To service an underwater slurry pump, a fitter takes the motor off and lifts out the bearing housing with its shaft and impeller, about 13 kg, by a small handle. The handle hangs from a cast lug 16 mm wide with a 4.5 mm hole right through it, 57 mm in front of the pump's axis. Below the lug the housing is a round neck of 94 mm, which begins to swell 58 mm under the hole. It must go on without tools, swing freely, stay put while the machine works and never rust, at 40 a year.

The handle is one piece of 4 mm wire, bent to a loop whose two ends point at each other and spring into the lug's hole from either side. Each end goes in 7 mm, and the loop turns in the hole's 0.5 mm of play.

The loop is about 95 mm wide over its rounded lower corners, which leaves room for three gloved fingers. The loop is 60 mm deep, so its lower bar hangs about 7 mm in front of the neck, where the swelling has only just begun. All bends have an 8 mm radius, for one bending pin.

To pass the lug each leg is pulled out by 7 mm. That takes about 73 N, and 73 N × 60 mm in a 4 mm wire is about 700 MPa. Mild wire would stay open, so it is stainless spring steel 301, passivated.

Lifting 130 N stresses the corners to about 400 MPa and also draws the ends outward, so a pull test must show that 7 mm hold.

The model, in build123d:

```python
"""Pump bail."""

from functools import cache
from math import radians, sin, tan
from build123d import *

BAIL_LUG = 16
BAIL_WIRE = 4
BAIL = (104, 60)


def rounded(points, closed=True):
    """Lines through (point, radius) corners, with a tangent arc at each radius."""
    edges, ends = [], []
    for k, (p, r) in enumerate(points):
        a, b = (points[k - 1][0] - p).normalized(), (points[(k + 1) % len(points)][0] - p).normalized()
        half = radians(a.get_angle(b)) / 2
        ends.append((p + a * (r / tan(half)), p + (a + b).normalized() * (r / sin(half) - r), p + b * (r / tan(half))) if r else (p, p, p))
    for k, (start, mid, end) in enumerate(ends):
        if points[k][1]:
            edges.append(Edge.make_three_point_arc(start, mid, end))
        following = ends[(k + 1) % len(ends)][0]
        if (closed or k < len(ends) - 1) and (following - end).length > 1e-6:
            edges.append(Edge.make_line(end, following))
    return Wire(edges)


BAIL_HALF, BAIL_BEND = [(1, 0), (BAIL_LUG / 2 + 6, 0), (BAIL[0] / 2, -BAIL[1])], 2 * BAIL_WIRE  # its end, its shoulder and its lower corner
BAIL_PATH = [Vector(0, -y, z) for y, z in BAIL_HALF] + [Vector(0, y, z) for y, z in BAIL_HALF[::-1]]


@cache
def make_pump_bail():
    """Its ends are sprung into the lug; the bearing housing is lifted out of the pump by it.
    Origin midway between the ends, 57 mm in front of the pump's axis; Y runs along the lug's hole, and Z up."""
    with BuildPart() as piece:
        with BuildSketch(Plane(BAIL_PATH[0], z_dir=(0, -1, 0))):
            Circle(BAIL_WIRE / 2)
        sweep(path=rounded(list(zip(BAIL_PATH, (0, *[BAIL_BEND] * 4, 0))), closed=False))
    return piece.part


result = make_pump_bail()
```
